- Needed: 48 a year, two in each lift carriage of a stocker crane.
- Two legs, 158 apart, hang the turntable's drive under the carriage's deck. They hold the pinion at 336 from the turn axis; an error there changes the mesh.
- Datum: the leg's own axis, at the deck's underside.
- Deck: 20 thick, above, with its M8 heads sunk 9. Drive plate: 12 thick, its top 77 below datum.
- Pinion: 116 over its teeth, axis 32 outward and 79 sideways from the leg's.
- Bearing housing: 588 diameter round the turn axis, which lies 304 inward and 79 sideways.
- Load: 475 N m / 0.28 m = 1.7 kN at the teeth, 54 below the deck. Each leg gets 850 N along the line of the legs. Across it come 310 N from the tooth's slope and 260 N from twist.
- Closed tub in a clean room, 20 to 25 °C.

What matters here is position: both legs together set the gears' centre distance. Each is a plain block of 6061-T6, 28 × 34 × 77, milled to size and tapped and reamed in both ends.

One 6 mm dowel in each end locates the leg to deck and plate. With two legs, that makes two dowels 158 apart in each joint, which fix place and angle. Two M8 in each end, 18 apart, do the clamping; they take at least 13 mm of thread.

The dowel stands 8 off the screws' line. Between the screws it would have walls of only 2 to their threads; here it has 5.

The dowel goes in by 10. A hole of just that depth would leave a reamer no run-out, so each is drilled 5.8 to a depth of 14 and reamed over the first 11.

The load is light: 570 N × 54 mm = 31 N m one way and 850 N × 54 mm = 46 N m the other give about 17 MPa at the deck. The holes decide the size, and the neighbours limit it. The leg passes the pinion's teeth by 6.6 and the bearing housing by 2.6.

The part in FreeCAD (millimetres):

```python
"""Turn leg. Its origin is the middle of its foot, on the drive plate; the deck's underside is at z = 77. +x looks outward from the turn axis."""

import math
import FreeCAD as App
import Part
from FreeCAD import Vector

PITCH = {3: 0.5, 4: 0.7, 5: 0.8, 6: 1, 8: 1.25}
TAP_DRILL = {3: 2.5, 4: 3.3, 5: 4.2, 6: 5, 8: 6.8}
DECK_Z = 262
DOWEL_D = 6
DOWEL_L = 20
DOWEL_PRESS = 0.02
DOWEL_DRILL = 5.8
DOWEL_REAMED = DOWEL_L / 2 + 1
DOWEL_DRILLED = DOWEL_REAMED + 3  # the reamer's run-out
TURN_DRIVE_Z = 173
PLATE_T = 12
TURN_LEG = (28, 34, DECK_Z - TURN_DRIVE_Z - PLATE_T)
SCREW_D = 8
SCREW_L = 25
SCREW_Y = 9
TOP_GRIP = 11
LEG_DOWEL = (8, 0)  # one in each end of a leg: they fix the gears' centre distance


def tap(d, length, grip, seat, way):
    """A blind tapped hole for a screw whose head looks along way and bears at seat, with the tap drill's run-on."""
    thread = length + math.ceil(1.5 * PITCH[d])
    drilled = thread + math.ceil(2 * PITCH[d])
    top = 1 - grip
    start = seat + way * top
    hole = Part.makeCylinder(d / 2, thread + top, start, -way)
    core = Part.makeCylinder(TAP_DRILL[d] / 2, drilled + top, start, -way)
    return hole.fuse(core)


width, length, height = TURN_LEG
leg = Part.makeBox(width, length, height, Vector(-width / 2, -length / 2, 0))

for d, depth in ((DOWEL_D - DOWEL_PRESS, DOWEL_REAMED), (DOWEL_DRILL, DOWEL_DRILLED)):
    for z in (0, height - depth):
        leg = leg.cut(Part.makeCylinder(d / 2, depth, Vector(*LEG_DOWEL, z)))

for y in (-SCREW_Y, SCREW_Y):
    leg = leg.cut(tap(SCREW_D, SCREW_L, TOP_GRIP, Vector(0, y, height + TOP_GRIP), Vector(0, 0, 1)))
    leg = leg.cut(tap(SCREW_D, SCREW_L, PLATE_T, Vector(0, y, -PLATE_T), Vector(0, 0, -1)))

result = leg.removeSplitter()
Part.show(result)
```
